Needed: the rear lid of a servo motor, over the room with its encoder and leads. 3,000 a year.

Sizes are x, y from the shaft's axis, on the casting's rear face.
- The casting's outline is a circle of radius 27.4 mm. Flats stand 27.5 mm out at both sides (19.4 mm wide, between the notches for the M3 screws) and below (31.6 mm wide). On top, shoulders 44 mm wide or more rise to y = 31.
- The opening is a circle of radius 22.4 mm, joined to a part 38.4 mm wide up to y = 24.6.
- A silicone gasket, 0.5 mm thick, lies between.
- M2 countersunk screws (90°) enter at (±24.7, 0), (0, -24.7) and (0, 27.4).
- Four M3 cap screws, heads 5.5 mm wide, lie deeper at (±24.5, ±13.3), in notches of the casting that are 7.2 mm wide, round at the inner end and open to the sides. They must be reachable with the lid on.
- The lid must be earthed to the casting through its screws.
- Dusty air; casting up to 105 °C.

The gasket insulates the lid from the casting, so the four screws must earth it. That calls for metal with bare countersinks. 5052 sheet, 3 mm thick, is laser cut, drilled, countersunk and then painted with the countersinks masked.

The screws are far apart, up to about 37 mm, and have to squeeze the gasket between them. The 3 mm plate serves as a stiff bridge, and also has depth for the heads: each countersink is 4.5 mm wide and about 1 mm deep over a 2.4 mm hole, leaving 2 mm of metal.

The outline follows the casting's round body and flats. Its shoulders are 44 mm wide and stop at y = 30.2, 0.8 mm below the casting's top, so no edge stands out there. At each M3 screw a notch, 7.2 mm wide with a round end, opens to the side. It passes the 5.5 mm head and the key, so the casting can be unbolted with the lid in place.

CAD program (build123d, mm):

```python
"""Motor lid."""

import math
from build123d import *

BELL_L = 27.5
BELL_SCREW = (24.5, 13.3)
BELL_W, BELL_FLAT, BELL_R, SCALLOP_W = 56, 32.6, 27.9, 6.2
PAD_W = 53.2
PAD_FOOT = 19
LID_T, LID_TOP, SHOULDERS_W, SHOULDERS_R = 3, 30.2, 45, 4
LID_HOLE = 2.4
LID_SINK = 4.5
LID_SCREW_R = 24.7
LID_SCREW_TOP = 27.4
POST_ANGLES = (0, 180, 270)
BELL_SCREWS = [(x * BELL_SCREW[0], y * BELL_SCREW[1]) for y in (1, -1) for x in (-1, 1)]


def polar(r, angle):
    return r * math.cos(math.radians(angle)), r * math.sin(math.radians(angle))


LID_SCREWS = [polar(LID_SCREW_R, a) for a in POST_ANGLES] + [(0, LID_SCREW_TOP)]


def rise(length, angle):
    return length * math.tan(math.radians(angle))


def facing(points, z, way):
    """Places on the plane at z, for holes that are entered from that way along z."""
    return [Location((x, y, z), (0 if way > 0 else 180, 0, 0)) for x, y in points]


def bell_outline(inset, top, pad):
    """The casting's outline, drawn in by inset: round body, flats, shoulders up to top, and notches for the M3 screws. pad adds a wider top, which the lid does without."""
    with BuildSketch() as outline:
        Circle(BELL_R - inset)
        RectangleRounded(BELL_FLAT - 2 * inset, BELL_W - 2 * inset, 1.6)
        Rectangle(BELL_W - 2 * inset, 2 * BELL_SCREW[1])
        RectangleRounded(SHOULDERS_W - 2 * inset, top, SHOULDERS_R, align=(Align.CENTER, Align.MIN))
        if pad:
            with Locations((0, (top + PAD_FOOT) / 2)):
                RectangleRounded(PAD_W - 1 - 2 * inset, top - PAD_FOOT, 1.5)
        with Locations(*[(x + math.copysign(SCALLOP_W, x), y) for x, y in BELL_SCREWS]):
            SlotCenterToCenter(2 * SCALLOP_W, SCALLOP_W + 2 * inset, mode=Mode.SUBTRACT)
    return outline.sketch


with BuildPart() as lid:
    extrude(bell_outline(rise(BELL_L, 1), LID_TOP, pad=False), amount=LID_T)
    with Locations(*facing(LID_SCREWS, LID_T, 1)):
        CounterSinkHole(LID_HOLE / 2, LID_SINK / 2, LID_T + 1, 90)

result = lid.part
```
